- The left pivot of a robot's wrist; the drive shaft for the tool's rotation also runs through its middle.
- Datum: the wrist's left face, y outward. The wrist has a 44 mm bore there.
- Cheek bearing in the forearm: 60 × 78 × 10 mm, inner ring from y = 6 to 16. Inboard of it the cheek has a 73 mm bore.
- Drive shaft: two 6000 bearings (10 × 26 × 8), outer faces at y = −4 and +19, with a spacer between their inner rings.
- A belt pulley's rim turns from y = 20 outward. Its belt pulls up to 200 N at y = 25.
- About 200 N on the cheek bearing from wrist and a 10 kg tool.
- Room for a key only from the outside.
- 300 a year.

Two sets of bearings share one axis within 23 mm of length, so the part is turned from C45 bar and all its bearing seats are ground. Steel also allows the thin walls.

A 44 mm pilot, 3 mm long, centres it in the wrist. A 64 mm collar seats on the wrist's face and gives the cheek bearing its shoulder at y = 6. The 60 mm journal runs on to y = 18, 2 mm short of the pulley.

Inside, a 26 mm seat 7 mm deep enters from each end, with a 22 mm shoulder between them. The bearings' middles are then 15 mm apart, and the belt puts 200 × 25/15 ≈ 330 N on the outer one, little for its size.

Six M3 screws go in from outside on a 51 mm circle, with sunk heads. That leaves 1.5 mm of steel between counterbore and journal, the thinnest place. The inner ring slides on and is glued, so no press force reaches it.

The model, in FreeCAD:

```python
"""Trunnion. Here y counts from the wrist's middle: the wrist's left face, the brief's zero, lies at y = 66."""

import math
import FreeCAD as App
import Part
from FreeCAD import Vector

LEAD_IN, EDGE = 0.5, 0.3  # chamfers
PLAY = 0.04
SMALL_RING_FIT = 0.01
CLEARANCE = 3.4
COUNTERBORE = 6


def ring(r, count, start=0):
    angles = [math.radians(start + 360 * k / count) for k in range(count)]
    return [(r * math.cos(a), r * math.sin(a)) for a in angles]


THIN_BEARING = (60, 78, 10)
THIN_JOURNAL = THIN_BEARING[0] - PLAY / 2
BEARING_Y = 72  # the shoulder behind the left cheek's bearing
WRIST_Y = 66
SMALL_BEARING = (10, 26, 8)
SMALL_SHOULDER = 22
SMALL_SEAT = SMALL_BEARING[1] - SMALL_RING_FIT
TRUNNION_Y, TRUNNION_PILOT, TRUNNION_LIP = (63, 84), 44, 64
SCREW_SPOTS, SCREW_GRIP, SCREW_SUNK = ring(25.5, 6), 14, 4
TWIST_RINGS = (TRUNNION_Y[0] - 1, TRUNNION_Y[1] + 1)  # the outer faces of the twist shaft's bearings


def trunnion_profile():
    """Corners (radius, level)."""
    (inner, outer), bore, pilot, journal = TRUNNION_Y, SMALL_SEAT / 2, (TRUNNION_PILOT - PLAY) / 2, THIN_JOURNAL / 2
    lip, shoulder = TRUNNION_LIP / 2, SMALL_SHOULDER / 2
    near, far = TWIST_RINGS[0] + SMALL_BEARING[2], TWIST_RINGS[1] - SMALL_BEARING[2]
    return [
        (bore + EDGE, inner),
        (pilot - LEAD_IN, inner), (pilot, inner + LEAD_IN),
        (pilot, WRIST_Y),
        (lip - EDGE, WRIST_Y), (lip, WRIST_Y + EDGE),
        (lip, BEARING_Y),
        (journal, BEARING_Y),
        (journal, outer - LEAD_IN), (journal - LEAD_IN, outer),
        (bore + EDGE, outer), (bore, outer - EDGE),
        (bore, far), (shoulder, far), (shoulder, near), (bore, near),
        (bore, inner + EDGE),
    ]


points = [Vector(r, y, 0) for r, y in trunnion_profile()]
profile = Part.Face(Part.makePolygon(points + points[:1]))
trunnion = profile.revolve(Vector(0, 0, 0), Vector(0, 1, 0), 360)

# Cap screws: clearance holes and sunk heads
along = Vector(0, 1, 0)
head_y = WRIST_Y + SCREW_GRIP
tools = []
for x, z in SCREW_SPOTS:
    tools.append(Part.makeCylinder(CLEARANCE / 2, SCREW_GRIP + SCREW_SUNK + 2, Vector(x, WRIST_Y - 1, z), along))
    tools.append(Part.makeCylinder(COUNTERBORE / 2, SCREW_SUNK + 1, Vector(x, head_y, z), along))
trunnion = trunnion.cut(tools)

result = trunnion
Part.show(result)
```
